This part joins a welding robot's forearm to its bending wrist head. Datum: the wrist centre, with x forward, y sideways, z up; the bend axis is y.

- Forearm: it ends, with a 10 mm motor plate on it, at x = -128, with M5 screws at y = -51 and -115, z = ±51.5, and 5 mm dowels at (y, z) = (-66, 53) and (-105, -53).
- Head: it hangs on a 95 x 15 mm crossed roller bearing, whose near side is at y = -62, with a 70 x 7 mm seal beside it. Eight M4 screws on an 83 mm circle hold the bearing's outer ring. The turning head begins at y = -51.5 with its 103 mm barrel, and its hub's flange at y = -51.
- Two drive pinions run along x at (y, z) = (-100, 21) and (-102.5, -21). Each has a pair of 26 mm ball bearings and a 20 mm needle bearing. Spur gears of 32 mm sit on their rear ends and mesh with 24 mm ones at (-75, 13.8) and (-77.5, -28.2). A keeper with two M4 screws, 42 mm apart, holds each pair of ball bearings.
- Ring gears: the pinions drive two, up to 96 mm across, beyond the head's bearing. A cover with a 100 mm spigot and eight M3 screws on a 110 mm circle shuts them in at y = -116.

A torch cable runs along the x axis and must stay free. The gears run in grease. Peak moment is 85 N m. 100 a year.

The cable owns the centre line, so the arm stands wholly to one side of it, beyond y = -36 at its rear and -52.5 at the head, and holds the head from there. It moves at the robot's tip, so it is aluminium: A356, sand-cast and heat treated to T6. At 100 a year a die would not pay.

Milling needs three sides, besides a grease port and a gauge hole drilled from below. From the far side come the 100 mm ring-gear room, the 95 mm bearing seat and the seal's seat, in one setting, so they are true to each other. The near side is faced, which leaves the head 1 mm of air. From the rear come a closed room for the spur gears and both pinion bores; one setting keeps these parallel.

The M5 screws lie in four open pockets, about 15 mm deep at the heads. Their heads bear 28 mm ahead of the rear face, 8.5 mm past the gear room's floor, so they clamp solid metal. At 85 N m each screw pulls about 85 / 0.103 / 2 = 410 N.

The part in FreeCAD (millimetres):

```python
"""Wrist arm."""

import math
import FreeCAD as App
import Part
from FreeCAD import Vector

DOWN = Vector(0, 0, -1)
FRONT = Vector(1, 0, 0)
BACK = Vector(-1, 0, 0)
LEFT = Vector(0, 1, 0)
RIGHT = Vector(0, -1, 0)
PITCH = {3: 0.5, 4: 0.7, 5: 0.8, 6: 1, 8: 1.25, 10: 1.5, 12: 1.75, 16: 2}
TAP_DRILL = {3: 2.5, 4: 3.3, 5: 4.2, 6: 5, 8: 6.8, 10: 8.5, 12: 10.2, 16: 14}
CLEARANCE = {3: 3.4, 4: 4.5, 5: 5.5, 6: 6.6, 8: 9, 10: 11, 12: 13.5, 16: 17.5}
O_RING_RECESS = (4, 1.15)
PLUG = 8  # grease ports, for taper plugs DIN 906 M8 x 1
ZERO_PIN = (4, 7)  # a hole on each side of a joint; a gauge with two pins goes in when the axis stands at zero
DRILL_POINT = 140
LEAD = 0.5  # lead-in chamfer of seats and spigots
STOCK = 2.5  # machining stock on castings
DRAFT = math.tan(math.radians(1.5))


def frame(at, way):
    """A placement at that point with its z along way."""
    x = LEFT if abs(way.x) > 0.9 else FRONT
    return App.Placement(at, App.Rotation(x, way.cross(x), way, "ZXY"))


def polar(radius, degrees):
    return radius * math.cos(math.radians(degrees)), radius * math.sin(math.radians(degrees))


def around(at, way, circle, count, first):
    """Points evenly spaced on a pitch circle, from the first angle on."""
    place = frame(at, way)
    return [place.multVec(Vector(*polar(circle / 2, first + 360 * k / count), 0)) for k in range(count)]


# outside diameter, width
J5_BEARING = (95, 15)
BALL_7000 = (26, 8)
NEEDLES = (20, 12)
NEEDLE_SEAT = 56
J5_SEAL = (70, 7)
HYPOID_HEAD, HYPOID_GAP, SHIM = 14, 0.3, 0.5
HYPOID_SHANK, HYPOID_TOOTH, HYPOID_CLEAR = 12, 2.5, 1.3  # a pinion behind its head; how high the teeth stand on a ring's face, and what their tips keep off the other set
RING_OFFSET = HYPOID_HEAD / 2 + HYPOID_GAP  # from a pinion's axis to the roots of its ring's teeth
PINION_SEAT = 2 * BALL_7000[1] + SHIM
KEEPER, KEEPER_SCREWS, KEEPER_GAP = (58, 32, 5), 42, 0.5  # the bearings stand so far proud, and their keeper clamps them whichever shim is chosen

FOREARM = 700
PLATE = 10  # motor plates
BEAM_NEAR = -36
BEAM_FAR = -128
FOREARM_END = 562
WRIST_REAR = FOREARM_END - FOREARM + PLATE
WRIST_BOLTS = [Vector(WRIST_REAR, y, z) for y in (BEAM_NEAR - 15, BEAM_FAR + 13) for z in (-51.5, 51.5)]
WRIST_BOLT_M, WRIST_BOLT_GRIP = 5, 38
SCREW_POCKET, SCREW_POCKET_Z = (60, 26, 22), 56.5  # the screws' heads bear well ahead of the gear room's floor
WRIST_DOWELS = [Vector(WRIST_REAR, -66, 53), Vector(WRIST_REAR, -105, -53)]
WRIST_NEAR, WRIST_FAR, J5_SEAT, WRIST_CAVITY = -52.5, -116, -62, 100
WRIST_ROWS = [(WRIST_REAR - STOCK, -60, 60, BEAM_FAR, BEAM_NEAR, 9, -83), (-108, -60, 60, BEAM_FAR + 1, BEAM_NEAR - 1, 9, -83), (-84, -59, 59, -121, -50, 8, -83),
              (-60, -58, 58, -118, -51, 8, -83), (-15, -61, 61, -118, -51, 9, -83), (62, -62, 62, -118, -51, 9, -83)]
HYPOID_Y, HYPOID_Z, GEAR_FLOOR = -100, 21, -108.5
HYPOID_STEP = HYPOID_SHANK / 2 + HYPOID_CLEAR - (RING_OFFSET - HYPOID_TOOTH)  # J6's set lies so much further out, where its shank passes over the tips of J5's teeth
WRIST_SPAN, WRIST_DIP = 1 * (22 + 30) / 2, 16  # centre distance and slope of the spur pairs
J5_SHAFT, J6_SHAFT = (HYPOID_Y, HYPOID_Z), (HYPOID_Y - HYPOID_STEP, -HYPOID_Z)
GEAR_ROOM = (J6_SHAFT[0] - 19, -61, 45)  # its far and near side and half its height
J5_MOTOR_AT, DRIVE_SHAFT_AT = (tuple(a + b for a, b in zip(p, polar(WRIST_SPAN, -WRIST_DIP))) for p in (J5_SHAFT, J6_SHAFT))
WRIST_KEEPER_TURN = -55
WRIST_PORT = (Vector(-118, -76, -59.5), DOWN, 17)
WRIST_ZERO = (Vector(0, -68, -60), DOWN, ZERO_PIN[1])


def round_solid(at, way, outline):
    """A solid of revolution from (radius, height along way) corners."""
    place = frame(at, way)
    points = [place.multVec(Vector(r, 0, h)) for r, h in outline]
    return Part.Face(Part.makePolygon(points + points[:1])).revolve(at, way, 360)


def rod(at, way, d, length, taper=0.0):
    return Part.makeCone(d / 2, d / 2 - taper * length, length, at, way)


def drilled_outline(d, depth, pointed):
    return [(d / 2, -depth), (0, -depth - pointed * d / 2 / math.tan(math.radians(DRILL_POINT / 2)))]


def faced(at, way, d, above=6):
    """A round flat, cut down to the point at."""
    return Part.makeCylinder(d / 2, above, at, way)


def bored(at, way, d, depth, lead=False):
    """A round pocket, with or without a lead-in."""
    mouth = [(d / 2 + LEAD, 0), (d / 2, -LEAD)] if lead else [(d / 2, 0)]
    return round_solid(at, way, [(0, 0), *mouth, (d / 2, -depth), (0, -depth)])


def sealed_bore(at, way, d, depth):
    """A pilot bore, with the recess for an O-ring at its mouth."""
    return [bored(at, way, d, depth), bored(at, way, d + O_RING_RECESS[0], O_RING_RECESS[1])]


def outline_wire(at, way, width, height, radius):
    """A rectangle with round corners, centred on the point at."""
    u, v = width / 2 - radius, height / 2 - radius
    arcs = [Part.makeCircle(radius, Vector(i * u, j * v, 0), Vector(0, 0, 1), 90 * k, 90 * k + 90)
            for k, (i, j) in enumerate(((1, 1), (-1, 1), (-1, -1), (1, -1)))]
    edges = []
    for arc, following in zip(arcs, arcs[1:] + arcs[:1]):
        edges += [arc, Part.makeLine(arc.Vertexes[-1].Point, following.Vertexes[0].Point)]
    wire = Part.Wire(edges)
    wire.Placement = frame(at, way)
    return wire


def pocketed(at, way, width, height, radius, depth):
    """A pocket with round corners."""
    return Part.Face(outline_wire(at, way, width, height, radius)).extrude(way * -depth)


def drilled(points, way, d, depth, blind=False):
    return [round_solid(p, way, [(0, 0), (d / 2, 0), *drilled_outline(d, depth, blind)]) for p in points]


def reamed_seat(points, way, d, depth):
    """A deep seat: drilled smaller and deeper, then reamed."""
    return drilled(points, way, d - 0.5, depth + 1, blind=True) + drilled(points, way, d, depth)


def tapped(points, way, m, length, grip):
    """The blind tapped holes of a screw pattern."""
    pitch = PITCH[m]
    thread = math.ceil(length - grip + 1.5 * pitch)
    depth = thread + math.ceil(2 * pitch)
    end = [(TAP_DRILL[m] / 2, -thread), *drilled_outline(TAP_DRILL[m], depth, True)]
    return [round_solid(p, way, [(0, 0), (m / 2, 0), (m / 2, -thread), *end]) for p in points]


def spline(points, start, end):
    """A smooth cubic through the points at parameters 0, 1, 2..., with the given derivatives at its ends."""
    last = len(points) - 1
    rates, factors = [start], [0.0]
    for i in range(1, last):
        factors.append(1 / (4 - factors[-1]))
        rates.append(((points[i + 1] - points[i - 1]) * 3 - rates[-1]) * factors[-1])
    rates.append(end)
    for i in range(last - 1, 0, -1):
        rates[i] = rates[i] - rates[i + 1] * factors[i]
    poles = [points[0], points[0] + rates[0] * (1 / 3)]
    for i in range(1, last):
        poles.append(points[i] * 2 + rates[i] * (2 / 3) - points[i + 1] + rates[i + 1] * (1 / 3))
    poles += [points[-1] - rates[-1] * (1 / 3), points[-1]]
    curve = Part.BSplineCurve()
    curve.buildFromPolesMultsKnots(poles, [4] + [1] * (last - 1) + [4], [float(k) for k in range(last + 1)], False, 3)
    return curve.toShape()


def section(x, y0, y1, z0, z1, n, mid, slope):
    """The outline across X at x: y0 to y1 wide at height mid, z0 to z1 high; the height lies along Y and the width along -Z. n: 2 an ellipse, 6 nearly square. Both halves lean in from mid by slope, the draft."""
    y, half, edges = (y0 + y1) / 2, (y1 - y0) / 2, []
    for high in (z1 - mid, z0 - mid):
        lean = min(slope * abs(high), 0.6 * half)
        fine = []
        for k in range(401):
            t = k * math.pi / 400
            r = abs(math.sin(t)) ** (2 / n) if 0 < k < 400 else 0
            across = y + (half - lean * r) * math.copysign(abs(math.cos(t)) ** (2 / n), math.cos(t))
            fine.append(Vector(x, mid + high * r, -across))
        run = [0.0]
        for a, b in zip(fine, fine[1:]):
            run.append(run[-1] + (b - a).Length)
        points, i = [fine[0]], 0
        for k in range(1, 12):
            s = run[-1] * k / 12
            while run[i + 1] <= s:
                i += 1
            points.append(fine[i] + (fine[i + 1] - fine[i]) * ((s - run[i]) / (run[i + 1] - run[i])))
        points.append(fine[-1])
        start, end = (Vector(0, way * high, lean).normalize() * (run[-1] / 12) for way in (1, -1))
        edges.append(spline(points, start, end))
    return Part.Wire(edges)


def rounded(s, depth):
    """Rows that close the end s over depth: a barrel about "z" (which narrows at its tip, for draft)."""
    x, y0, y1, z0, z1, n, mid = s
    y, out = (y0 + y1) / 2, []
    for f in (0.12, 0.2, 0.3, 0.4, 0.5, 0.6, 0.7, 0.8, 0.87, 0.93, 0.97, 0.99, 1):
        fz = 1 - (1 - f) ** 4 * 1.3
        out.append((x + depth * (1 - math.sqrt(1 - f * f)), y + (y0 - y) * f, y + (y1 - y) * f, mid + (z0 - mid) * fz, mid + (z1 - mid) * fz, n, mid))
    return out


def even(rows):
    """Rows at even steps, on curves that pass through the given ones and never overshoot them: a loft through uneven sections bulges."""
    steps = [math.hypot(b[0] - a[0], max(abs(v - u) for u, v in zip(a[1:5], b[1:5]))) for a, b in zip(rows, rows[1:])]
    rates = [[(v - u) / h for u, v in zip(a, b)] for a, b, h in zip(rows, rows[1:], steps)]
    slopes = [rates[0], *([2 * p * q / (p + q) if p * q > 0 else 0 for p, q in zip(a, b)] for a, b in zip(rates, rates[1:])), rates[-1]]
    out, count = [], min(max(round(sum(steps) / 15), 20), 40)
    for i in range(count):
        s, k = i * sum(steps) / (count - 1), 0
        while k < len(steps) - 1 and s > steps[k]:
            s, k = s - steps[k], k + 1
        t, h = s / steps[k], steps[k]
        out.append([(1 + 2 * t) * (1 - t) ** 2 * a + t * (1 - t) ** 2 * h * p + t * t * (3 - 2 * t) * b + t * t * (t - 1) * h * q
                    for a, b, p, q in zip(rows[k], rows[k + 1], slopes[k], slopes[k + 1])])
    return out


def body(rows, end, draft):
    """A smooth solid along X through rows (x, y0, y1, z0, z1, n, mid), whose last end is closed over the depth end."""
    rows = even(rows[:-1] + rounded(rows[-1], -end)[::-1])
    near = [(rows[max(k - 1, 0)], rows[min(k + 1, len(rows) - 1)]) for k in range(len(rows))]
    steep = [min(math.hypot(1, max(abs(b[1] - a[1]), abs(b[2] - a[2])) / (b[0] - a[0])), 4) for a, b in near]
    sections = [section(*r, math.tan(math.radians(draft)) * s) for r, s in zip(rows, steep)]
    return Part.makeLoft(sections, True, False, False, 8)


def wrist_arm_blank():
    blank = body(WRIST_ROWS, end=62, draft=4)
    blank = blank.fuse(rod(Vector(0, -83, 0), LEFT, 116, 83 + WRIST_NEAR + STOCK, DRAFT)).removeSplitter()
    blank = blank.fuse(rod(Vector(0, -83, 0), RIGHT, 120, -83 - WRIST_FAR + STOCK, DRAFT)).removeSplitter()
    hollow = [outline_wire(Vector(-81, BEAM_NEAR - h, 0), RIGHT, 46 - 2 * h * 0.12, 72 - 2 * h * 0.12, 10) for h in (0, 34)]
    return blank.cut(Part.makeLoft(hollow, True, True))


def make_wrist_arm():
    seat, shafts = WRIST_REAR - PLATE + WRIST_BOLT_GRIP, (J5_SHAFT, J6_SHAFT)
    (length, width, deep), (far, near, half) = SCREW_POCKET, GEAR_ROOM
    cuts = [faced(Vector(0, WRIST_NEAR, 0), LEFT, 176, above=6)]
    for z in (-SCREW_POCKET_Z, SCREW_POCKET_Z):
        for y, way in ((BEAM_NEAR + 2, LEFT), (BEAM_FAR - 2, RIGHT)):
            cuts.append(pocketed(Vector(seat + length / 2, y, z), way, length, width, 3.5, deep))
    cuts.append(faced(Vector(0, WRIST_FAR, 0), RIGHT, 136, above=6))
    cuts += sealed_bore(Vector(0, WRIST_FAR, 0), RIGHT, WRIST_CAVITY, J5_SEAT - J5_BEARING[1] - WRIST_FAR)
    cuts.append(bored(Vector(0, J5_SEAT - J5_BEARING[1], 0), RIGHT, J5_BEARING[0], J5_BEARING[1]))
    cuts.append(bored(Vector(0, J5_SEAT, 0), RIGHT, J5_SEAL[0], WRIST_NEAR - J5_SEAT + 1, lead=True))
    # M4 through the wall behind the bearing
    cuts += drilled(around(Vector(0, WRIST_NEAR, 0), RIGHT, 83, 8, 22.5), LEFT, 4, WRIST_NEAR - J5_SEAT)
    cuts += tapped(around(Vector(0, WRIST_FAR, 0), RIGHT, 110, 8, 0), RIGHT, 3, 10, 3)
    cuts.append(faced(Vector(WRIST_REAR, (BEAM_NEAR + BEAM_FAR) / 2, 0), BACK, 164, above=4))
    cuts.append(pocketed(Vector(WRIST_REAR, (far + near) / 2, 0), BACK, near - far, 2 * half, 6, GEAR_FLOOR - WRIST_REAR))
    cuts += drilled([Vector(GEAR_FLOOR, *p) for p in (J5_MOTOR_AT, DRIVE_SHAFT_AT)], BACK, 10, 3, blind=True)
    for shaft in shafts:
        cuts.append(bored(Vector(GEAR_FLOOR, *shaft), BACK, BALL_7000[0], PINION_SEAT - KEEPER_GAP, lead=True))
    cuts += reamed_seat([Vector(GEAR_FLOOR + PINION_SEAT - KEEPER_GAP, *p) for p in shafts], BACK, NEEDLES[0], NEEDLE_SEAT - PINION_SEAT)
    cuts += drilled([Vector(GEAR_FLOOR + NEEDLE_SEAT - KEEPER_GAP, *p) for p in shafts], BACK, 17, 17)
    for shaft in shafts:
        cuts += tapped(around(Vector(GEAR_FLOOR, *shaft), BACK, KEEPER_SCREWS, 2, WRIST_KEEPER_TURN), BACK, 4, 16, KEEPER[2] + KEEPER_GAP)
    cuts += drilled(WRIST_BOLTS, BACK, CLEARANCE[WRIST_BOLT_M], WRIST_BOLT_GRIP - PLATE)
    cuts += drilled(WRIST_DOWELS, BACK, 5, 10, blind=True)
    at, way, depth = WRIST_PORT
    cuts += drilled([at + way], way, PLUG, depth + 1)
    at, way, depth = WRIST_ZERO
    cuts += drilled([at + way], way, ZERO_PIN[0], depth)

    part = wrist_arm_blank()
    for cut in cuts:
        part = part.cut(cut)
    return part.removeSplitter()


result = make_wrist_arm()
Part.show(result)
```
